Design the housing between motor and barrel of an electric cylinder. It holds the ball screw's bearings, which take 10.8 kN either way. Datum is the barrel's end face, plus toward the rod.

- Barrel: 80 square, Ø67 register 6 deep, M8 threads on a 62 square. The screws come from the motor's side, with 13 heads.
- Foam stop ring, Ø58, bedding at −6.
- Threaded retainer M50 × 1.5, from −6 to −18, clamping the outer rings.
- Two bearings 20 × 47 × 14, from −18 to −46. A Ø32 locknut lies below them, to −54.
- Coupling Ø40, from −59 down. Its clamp screw, at −68 and 14 off the axis, must be reached from the side.
- Motor lid: Ø74 recess with its floor at −100, and four screws for M6 threads on a 58 circle, one toward the middle of each side of the square. They reach 14 in.

Motor heat should pass through to the barrel. Dry hall. 120 a year.

Nearly everything here is round and on one axis, so I turn it from 6061-T6, which also carries the motor's heat. Bearing seat, thread and spigot are cut in one chucking, so screw and barrel line up.

The bearings stand in a 47 mm seat on a 6 mm lip with a 41 mm bore; the locknut passes through it. When the leg pushes, the lip sees 10,800 / (π × 47 × 6) = 12 MPa in shear. When it pulls, the retainer's thread takes over.

Below the lip a 44 mm bore clears the coupling by 2 mm. A threaded M10 hole in the side lines up with the clamp screw.

The flange is 30 mm thick, milled to the barrel's 80 mm square, with a 66.95 mm spigot 5 mm high. The body under it is 73.95 mm across. That fits the lid's recess and still leaves 0.4 mm beside the M8 heads.

The model, in build123d:

```python
"""Neck. z points toward the rod; the barrel's end face, the brief's datum, is at z = 418."""

import math
from build123d import *

LEG_LENGTH = 1268  # between the centres of the joints at the cylinder's two ends; here it only takes the square cut past the part's end
PITCH = {3: 0.5, 4: 0.7, 6: 1, 8: 1.25, 10: 1.5, 16: 2}
CLEAR = {3: 3.2, 4: 4.5, 6: 6.6, 8: 9, 10: 11, 16: 18}
FINE = 1.5  # pitch of the large threads
COUPLING_Z = 307
COUPLING_HUB = 18
COUPLING_GAP = 16
MOTOR_KEY_Z = COUPLING_Z + COUPLING_HUB / 2
SCREW_KEY_Z = MOTOR_KEY_Z + COUPLING_HUB + COUPLING_GAP
NECK_D, NECK_FOOT, NECK_FLANGE_Z, NECK_BORE, NECK_PCD, NECK_SCREW_DEPTH = 74, 318, 388, 44, 58, 17
ACCESS_Y, ACCESS_Z = 14, SCREW_KEY_Z  # in line with the coupling's clamp screw
ACCESS_THREAD = 10
ACCESS_SPOT_D = 12
ACCESS_FACE = 30
BARREL_W = 80
BARREL_BORE = 64
BARREL_Z = 418
BARREL_HOLES = 62
REGISTER_D = 67
REGISTER_L = 6
SPIGOT_D, SPIGOT_H = REGISTER_D - 0.05, REGISTER_L - 1
SCREW_Z = 412
SCREW_OD, SCREW_W = 47, 14  # two sealed angular contact bearings 7204 B, back to back, in H7 and on js5
SPACER_L = 12
NECK_LIP_D = 41
NECK_LIP_T = 6
SPACER_Z = SCREW_Z - SPACER_L
SCREW_SEAT_Z = SPACER_Z - 2 * SCREW_W
RETAINER_THREAD, RETAINER_Z, RETAINER_TOP, NECK_TOP = 50, SPACER_Z, SCREW_Z, BARREL_Z + SPIGOT_H


def sin(a):
    return math.sin(math.radians(a))


def cos(a):
    return math.cos(math.radians(a))


def tan(a):
    return math.tan(math.radians(a))


def square(side):
    return [(x * side / 2, y * side / 2) for x, y in ((1, 1), (-1, 1), (-1, -1), (1, -1))]


def circle_of(pcd, count, start=0):
    return [(pcd / 2 * cos(start + 360 * k / count), pcd / 2 * sin(start + 360 * k / count)) for k in range(count)]


FLANGE_BLANK = 108  # milled to the barrel's square; what is left of the round breaks the corners
NECK = [(NECK_BORE, NECK_FOOT, 0.5), (NECK_D - 0.05, NECK_FOOT, 0.5), (NECK_D - 0.05, NECK_FLANGE_Z), (FLANGE_BLANK, NECK_FLANGE_Z),
        (FLANGE_BLANK, BARREL_Z), (SPIGOT_D, BARREL_Z), (SPIGOT_D, NECK_TOP, 0.5), (BARREL_BORE, NECK_TOP), (BARREL_BORE, RETAINER_TOP),
        (RETAINER_THREAD, RETAINER_TOP), (RETAINER_THREAD, RETAINER_Z - 0.75), (RETAINER_THREAD + 0.4, RETAINER_Z - 0.75),
        (RETAINER_THREAD + 0.4, RETAINER_Z - 3.75), (SCREW_OD, RETAINER_Z - 3.75, (RETAINER_THREAD - FINE - SCREW_OD) / 2), (SCREW_OD, SCREW_SEAT_Z),
        (NECK_LIP_D, SCREW_SEAT_Z), (NECK_LIP_D, SCREW_SEAT_Z - NECK_LIP_T), (NECK_BORE, SCREW_SEAT_Z - NECK_LIP_T)]
LOW = (Align.CENTER, Align.CENTER, Align.MIN)
HIGH = (Align.CENTER, Align.CENTER, Align.MAX)


def chamfered(outline):
    """A turned outline as (radius, z), with its chamfers cut."""
    corners, points = [Vector(p[0] / 2, p[1]) for p in outline], []
    for k, (corner, given) in enumerate(zip(corners, outline)):
        neighbours = (corners[k - 1], corners[(k + 1) % len(corners)])
        points += [corner + (n - corner).normalized() * given[2] for n in neighbours] if len(given) > 2 else [corner]
    return [(p.X, p.Y) for p in points]


def half_section(outline):
    with BuildSketch(Plane.XZ) as section:
        Polygon(*chamfered(outline), align=None)
    return section.sketch


def turned(outline):
    with BuildPart() as piece:
        revolve(half_section(outline), axis=Axis.Z)
    return piece.part


def tapped(size, depth):
    """A blind tapped hole down -z: the thread, then three pitches of the tap drill and its point."""
    core, end = size - PITCH[size], -depth - 3 * PITCH[size]
    return turned([(0, end - core / 2 * tan(20)), (core, end), (core, -depth), (size, -depth), (size, 0), (0, 0)])


def facing(point, way):
    """A place whose z points the given way."""
    return Plane(point, z_dir=way).location


thread = tapped(6, NECK_SCREW_DEPTH)
with BuildPart() as neck:
    revolve(half_section(NECK), axis=Axis.Z)
    with BuildSketch():
        Rectangle(BARREL_W, BARREL_W)
        with Locations(*square(BARREL_HOLES)):
            Circle(CLEAR[8] / 2, mode=Mode.SUBTRACT)
    extrude(amount=LEG_LENGTH, mode=Mode.INTERSECT)
    with Locations(*[facing((x, y, NECK_FOOT), (0, 0, -1)) for x, y in circle_of(NECK_PCD, 4)]):
        add(thread, mode=Mode.SUBTRACT)
    with Locations(facing((-ACCESS_FACE, ACCESS_Y, ACCESS_Z), (-1, 0, 0))):
        Cylinder(ACCESS_SPOT_D / 2, NECK_D, align=LOW, mode=Mode.SUBTRACT)
        Cylinder(ACCESS_THREAD / 2, ACCESS_FACE, align=HIGH, mode=Mode.SUBTRACT)

result = neck.part
```
